This housing is a robot's elbow. It holds the elbow drive and, square to it, the forearm's roll drive. Datum: elbow axis z, from the arm's middle plane toward the upper arm; x points away from the wrist.

- Elbow drive: flange 142 × 8 mm, front at z = 58; twelve M5 on a 132 mm circle from 15°; 6 mm pins at 240° and 330°. Its body, up to 104 mm across, reaches z = −30. Peak 300 N m.
- Roll drive: axis along x at y = 12. Flange 90 × 4 mm, front at x = −124; twelve M3 on an 84 mm circle. Its 74 mm body reaches x = −61. Peak 60 N m.
- Collar on the nose at x = −126: four M3 on a 103 mm circle.
- Round cover, 114 mm, at z = −51.5: four M4 on a 101 mm circle; plugs are reached by hand here.
- The upper arm sweeps past above z = 75.
- Two M5 threads on top, 11 mm apart, for a user's bracket.
- One M4 thread on top, at x = −83 and y = 69.5, closed by a button screw M4 × 6.
- Visible, indoors. 200 a year.

Two drives at right angles need a hollow, closed shell, and at 200 a year a sand casting in A356 suits that. One core forms the whole room. It is held and cleared through the three openings that the drives and the cover need anyway. Walls are 6 mm, with 1.5° of draft.

The barrel is 157 mm across, which leaves a 6 mm lip round the 142 mm seat. Behind the seat stands a ring 12 mm thick for the M5 threads. At 300 N m each screw's share is 300 / (12 × 0.066), about 380 N, which the friction under a tightened M5 carries. The nose wall is 15 mm thick; the roll drive sinks 6 mm into it and keeps 9 mm for its M3 threads.

The cover's opening is 88 mm, to let fingers reach the plugs. A small pad on top carries the bracket's threads. Seats, faces and threads are milled in four set-ups, and the fits are masked before the white paint.

CAD program (CadQuery, mm):

```python
"""Elbow housing."""

import math
import cadquery as cq

ELBOW_OFFSET = 12
SIDE = 58  # front of the elbow drive's flange, from the arm's middle plane
ROLL_AHEAD = 124  # front of the roll drive's flange, from the elbow axis
DRAFT, STOCK, LEAD_IN = 1.5, 2, 0.5
PITCH = {2: 0.4, 2.5: 0.45, 3: 0.5, 4: 0.7, 5: 0.8, 6: 1}
BIG = dict(od=142, ring_pcd=132, screw=5, flange=8, link_bore=106)  # size 32: the elbow drive
SMALL = dict(od=90, ring_pcd=84, screw=3, flange=4, link_bore=76)  # size 20: the roll drive
RING_SCREWS = 12
RING_PHASE = 15
TWIST = -30  # how far the elbow drive is turned in its link, to bring its leads to their plugs
RING_PIN = dict(d=6, angles=(90, 180))  # spring pins between a big reducer's screws, through ring, gear, case and link
BARREL = dict(r=78.5, face=SIDE - 1, half=51, edge=36, wall=6, ring=38, boss=114, back=-51.5, opening=88, pcd=101)
NOSE = dict(face=-ROLL_AHEAD - 2, wall=15, half=51, pcd=103, pad=(46, 22, -10, 89), plug_at=-83)
ELBOW_OUTLINE = [
    (NOSE["face"] - 3.5, ELBOW_OFFSET - NOSE["half"], 0),
    (88, -62, 50),
    (88, 100, 40),
    (NOSE["face"] - 3.5, ELBOW_OFFSET + NOSE["half"] - 0.5, 0),
]
ELBOW_ROOM = [
    (NOSE["face"] + NOSE["wall"], -34.5, 0),
    (82, -55.3, 44),
    (82, 93, 34),
    (NOSE["face"] + NOSE["wall"], 59.5, 0),
]
HERE = [(0, 0)]


def polar(d, angles):
    return [(d / 2 * math.cos(math.radians(a)), d / 2 * math.sin(math.radians(a))) for a in angles]


def circle_of(d, count, phase=0):
    return polar(d, [phase + 360 * k / count for k in range(count)])


def top_at(z):
    return cq.Plane((0, 0, z), (1, 0, 0), (0, 0, 1))


def under_at(z):
    return cq.Plane((0, 0, z), (1, 0, 0), (0, 0, -1))


def rounded(outline):
    """A sketch of an outline (x, y, corner radius)."""
    points = [(x, y) for x, y, r in outline]
    sketch = cq.Sketch().polygon([*points, points[0]])
    for x, y, r in outline:
        if r:
            sketch = sketch.vertices(cq.selectors.NearestToPointSelector((x, y, 0))).fillet(r).reset()
    return sketch


def turned(section):
    """Revolves a section (radius, z) about z."""
    return cq.Workplane("XZ").polyline(section).close().revolve(360, (0, 0, 0), (0, 1, 0))


def placed(tool, face, points=HERE):
    """Copies of a tool at points of a face."""
    shape = tool.val()
    return cq.Workplane(face).pushPoints(points).eachpoint(lambda loc: shape.moved(loc), True)


def through(m, thick):
    """Thread depth of a hole that is tapped right through."""
    return thick + 2.5 * PITCH[m]


def tapped(face, points, m, depth):
    """Threads at points of a face, with the tapping drill's way below them."""
    r = (m - PITCH[m]) / 2
    floor = -depth - 3 * PITCH[m]
    tip = floor - r * math.tan(math.radians(20))
    tool = turned([(0, 0), (m / 2, 0), (m / 2, -depth), (r, -depth), (r, floor), (0, tip)])
    return placed(tool, face, points)


def pillow(outline, half, edge):
    """A housing drawn from its side outline (x, y, corner radius), with draft and round edges, but square on its open side."""
    return (
        cq.Workplane("XY")
        .placeSketch(rounded(outline))
        .extrude(half, taper=DRAFT)
        .faces(">Z")
        .edges("not <X")
        .fillet(edge)
        .mirror("XY", union=True)
    )


def drum(r, z0, z1, edge0, edge1):
    """A barrel about z, widest at z = 0."""
    slope = math.tan(math.radians(DRAFT))
    half = rounded([(0, z0, 0), (r + z0 * slope, z0, edge0), (r, 0, 0), (r - z1 * slope, z1, edge1), (0, z1, 0)])
    return cq.Workplane("XZ").placeSketch(half).revolve(360, (0, 0, 0), (0, 1, 0))


def gear_seat(body, face, g, sunk, deep):
    """The counterbore, bore and screw circle that take a drive's flange."""
    seat, bore = g["od"] / 2, g["link_bore"] / 2
    low = -sunk - deep - 1
    tool = turned([(0, 0), (seat + LEAD_IN, 0), (seat, -LEAD_IN), (seat, -sunk), (bore, -sunk), (bore, low), (0, low)])
    floor = cq.Workplane(face).workplane(offset=-sunk).plane
    screws = circle_of(g["ring_pcd"], RING_SCREWS, RING_PHASE)
    return body.cut(placed(tool, face)).cut(tapped(floor, screws, g["screw"], through(g["screw"], deep)))


NOSE_FACE = cq.Plane((NOSE["face"], ELBOW_OFFSET, 0), (0, -1, 0), (-1, 0, 0))
PAD_FACE = cq.Plane((NOSE["pad"][2], NOSE["pad"][3], 0), (1, 0, 0), (0, 1, 0))
PLUG_FACE = cq.Plane((NOSE["plug_at"], 69.5, 0), (1, 0, 0), (0, 1, 0))
PAD_SCREWS = [(6, 0), (17, 0)]


def elbow_outside():
    b = BARREL
    long, wide, x, top = NOSE["pad"]
    pad = (
        cq.Workplane("XY", origin=(x, top + STOCK - 8, 0))
        .placeSketch(cq.Sketch().rect(long + 2, 16).vertices().fillet(4))
        .extrude(wide / 2, taper=3)
        .mirror("XY", union=True)
    )
    return (
        pillow(ELBOW_OUTLINE, b["half"], b["edge"])
        .union(drum(b["r"], 1.5 - b["half"], b["face"], b["edge"] - 3, 0))
        .union(drum(b["boss"] / 2 + 1.5, b["back"], 1, 0, 0))
        .union(pad)
        .cut(cq.Workplane(NOSE_FACE).circle(125 / 2).extrude(7))
        .cut(cq.Workplane(PAD_FACE).rect(long + 10, wide + 10).extrude(STOCK + 2))
    )


def elbow_core():
    b = BARREL
    ring = cq.Workplane("XY", origin=(0, 0, b["ring"])).circle(b["r"] - 2).extrude(b["half"] - b["ring"])
    return (
        pillow(ELBOW_ROOM, b["half"] - b["wall"], b["edge"] - b["wall"])
        .cut(ring)
        .union(drum(b["r"] - b["wall"], 1.5 + b["wall"] - b["half"], b["ring"], b["edge"] - 3 - b["wall"], 3))
    )


body = elbow_outside().cut(elbow_core())

# gear side
sunk = BIG["flange"] - 1
deep = SIDE - BIG["flange"] - BARREL["ring"]
body = gear_seat(body, top_at(BARREL["face"]), BIG, sunk, deep)
ring_pins = polar(BIG["ring_pcd"], [angle + TWIST + 180 for angle in RING_PIN["angles"]])
body = body.cut(
    cq.Workplane(top_at(BARREL["face"] - sunk)).pushPoints(ring_pins).circle(RING_PIN["d"] / 2).extrude(-deep - 1)
)

# cover side
back = under_at(BARREL["back"])
body = body.cut(cq.Workplane(back).circle(BARREL["opening"] / 2).extrude(-8))
body = body.cut(tapped(back, circle_of(BARREL["pcd"], 4, 45), 4, through(4, 8)))

# nose
sunk = SMALL["flange"] + 2
body = gear_seat(body, NOSE_FACE, SMALL, sunk, NOSE["wall"] - sunk + 1)
body = body.cut(tapped(NOSE_FACE, circle_of(NOSE["pcd"], 4, 45), 3, 9))

# pad
body = body.cut(tapped(PAD_FACE, PAD_SCREWS, 5, through(5, 14)))
body = body.cut(cq.Workplane(PLUG_FACE).circle(9 / 2).extrude(3))
body = body.cut(tapped(PLUG_FACE, HERE, 4, through(4, 7)))

result = body
```
